On each digit of an exercise glove a soft actuator lies along the back, and a cloth cap holds the fingertip. At the cap's mouth the two must stay together when the actuator lifts the finger. Design the piece that ties them there.

Datum: the actuator's underside at the cap's mouth, z up, x toward the fingertip. The empty actuator is 17 mm wide and 14.5 mm high, with a rounded top: a 4 mm flat and shoulders of about 6.5 mm radius. When it fills it becomes rounder and pushes outward. Below it, a non-slip band runs round the cap from x = 0 to 6. Its upper edges are at z = -3.5 and its sides are flush with the actuator's. Both are cloth and can be sewn.

The pull is up to about 7 N, once in every stroke. Five per glove, 2,000 a year.

The actuator changes shape with every stroke, so a stiff strap would either pinch it or hang loose. Woven elastic follows it, but it must be a kind that gives a third under about 1 N and then locks. The filled actuator stands about 23 mm high, so each half of the strip, from the middle of the top to the band, grows from 24 to 32 mm. Elastic that does not lock there would go on stretching under the pull, 3.5 N in each leg, and the actuator would rise off the finger. The piece is a plain strip, 0.5 mm thick and 6 mm wide, the same width as the band below, cut to about 55 mm.

It is laid over the actuator like a saddle, 17 mm wide inside, and touches the top at 14.5 mm. Both legs run down to z = -7. That gives 3.5 mm of lap on the band at each side for the stitches, and the two pieces together close a ring round finger and actuator.

The ends stay flat. Turned-in ends would add a second layer between neighbouring fingers. The loop is also sewn to the actuator's upper cloth, so it cannot wander along the finger.

The model, in FreeCAD:

```python
"""Retaining loop."""

import math
import FreeCAD as App
import Part
from FreeCAD import Vector

CLOTH_T = 0.5
WIDTH = 17  # of every actuator and cap
LOOP_W, LOOP_DEPTH = 6, 7
BALLOON_ROOM = 2
BAND_T = 0.5
TUBE_D = 7.2
TUBE_PLAY = 0.9
BAND_Z = BALLOON_ROOM + 5 * CLOTH_T
TUBE_Z = BAND_Z + BAND_T + TUBE_PLAY + TUBE_D / 2
TOP = TUBE_Z + TUBE_D / 2 + TUBE_PLAY + CLOTH_T
CROWN = 2
ARCH_R = WIDTH / 2 - CLOTH_T - CROWN
LOOP_R = ARCH_R + 2 * CLOTH_T


def sleeve(crown, radius, leg, height, length, thickness=CLOTH_T):
    """Cloth along x, folded alike on both sides; the underside of its middle lies at height."""
    bend_z = height - radius
    foot_z = bend_z - leg
    outer_r = radius + thickness
    c = math.cos(math.radians(45))

    top_middle = Vector(0, 0, height + thickness)
    top_bend = Vector(0, crown, height + thickness)
    outer_mid = Vector(0, crown + outer_r * c, bend_z + outer_r * c)
    outer_bend = Vector(0, crown + outer_r, bend_z)
    outer_foot = Vector(0, crown + outer_r, foot_z)
    inner_foot = Vector(0, crown + radius, foot_z)
    inner_bend = Vector(0, crown + radius, bend_z)
    inner_mid = Vector(0, crown + radius * c, bend_z + radius * c)
    under_bend = Vector(0, crown, height)
    under_middle = Vector(0, 0, height)

    outline = Part.Wire([
        Part.LineSegment(top_middle, top_bend).toShape(),
        Part.Arc(top_bend, outer_mid, outer_bend).toShape(),
        Part.LineSegment(outer_bend, outer_foot).toShape(),
        Part.LineSegment(outer_foot, inner_foot).toShape(),
        Part.LineSegment(inner_foot, inner_bend).toShape(),
        Part.Arc(inner_bend, inner_mid, under_bend).toShape(),
        Part.LineSegment(under_bend, under_middle).toShape(),
        Part.LineSegment(under_middle, top_middle).toShape(),
    ])
    half = Part.Face(outline).extrude(Vector(length, 0, 0))
    return half.fuse(half.mirror(Vector(0, 0, 0), Vector(0, 1, 0))).removeSplitter()


result = sleeve(CROWN, LOOP_R - CLOTH_T, TOP - LOOP_R + CLOTH_T + LOOP_DEPTH, TOP, LOOP_W)
Part.show(result)
```
